At each end of a fuel cell stack, a plate must gather 32 A from the last cell and hand it to a lead. The cell's face is 140 × 44 mm and slightly acid; six sleeved tie rods, 6 mm across, pass at x = −70, 0 and 70, y = ±20 from its centre, and gas passes through a 4 mm port at (−59, 7). A rubber gasket and a 150 mm long end plate press the pile together with 6 kN. The lead comes to the −x end, where a gas elbow 9 mm wide sits at y = 7 and a case wall stands 91 mm from the centre. Eight plates are needed a year.

Copper carries the current with little loss, and a flat sheet spreads the clamping force, here 6,000 / (140 × 44) = 1 MPa. I laser-cut it from 1 mm sheet and plate it with 3 µm of nickel and then 1 µm of gold, because bare copper would corrode against the acid cell and foul it. Gold so thin has pores, and copper creeps through it; the nickel bars the way.

Along the plate the resistance is about 55 µΩ. Current gathers evenly over the face, so the drop along the plate is only about 1 mV, and thicker sheet would add just weight.

The sheet covers the whole cell face. Rod holes are 6.1 mm and break through the sheet's edge: the middle two become open notches, and the outer four cut away the corners. The gas port is 4 mm.

A tab 8 mm wide leaves the −x edge at y = −10, between the gas elbow and the lower rod. It is 17 mm long, so 12 mm stand out past the end plate for the lead and 4 mm remain to the wall. Its section of 8 mm² carries 4 A/mm².

The part in FreeCAD (millimetres):

```python
"""Collector."""

import FreeCAD as App
import Part
from FreeCAD import Vector

CELL_L = 140
CELL_H = 44
SHEET_T = 1
RODS = [(x, z) for x in (-70, 0, 70) for z in (-20, 20)]  # class 8.8; together they press the cells with 6 kN
ROD_SLEEVE = 6
PORT_X = -59
PORT_Z = 7
TAB_Z, TAB_W, TAB_L = -10, 8, 17
thickness = SHEET_T
tab = True

plate = Part.makeBox(CELL_L, CELL_H, thickness, Vector(-CELL_L / 2, -CELL_H / 2, 0))

if tab:
    r = TAB_W / 2
    root_x = -CELL_L / 2
    tip_x = root_x - TAB_L
    a = Vector(root_x, TAB_Z - r, 0)
    b = Vector(tip_x + r, TAB_Z - r, 0)
    c = Vector(tip_x + r, TAB_Z + r, 0)
    d = Vector(root_x, TAB_Z + r, 0)
    outline = Part.Wire([
        Part.LineSegment(a, b).toShape(),
        Part.Arc(b, Vector(tip_x, TAB_Z, 0), c).toShape(),
        Part.LineSegment(c, d).toShape(),
        Part.LineSegment(d, a).toShape(),
    ])
    plate = plate.fuse(Part.Face(outline).extrude(Vector(0, 0, thickness))).removeSplitter()

holes = [Part.makeCylinder(2, thickness + 2, Vector(PORT_X, PORT_Z, -1))]
for x, z in RODS:
    holes.append(Part.makeCylinder(ROD_SLEEVE / 2 + 0.05, thickness + 2, Vector(x, z, -1)))

result = plate.cut(holes).removeSplitter()
Part.show(result)
```
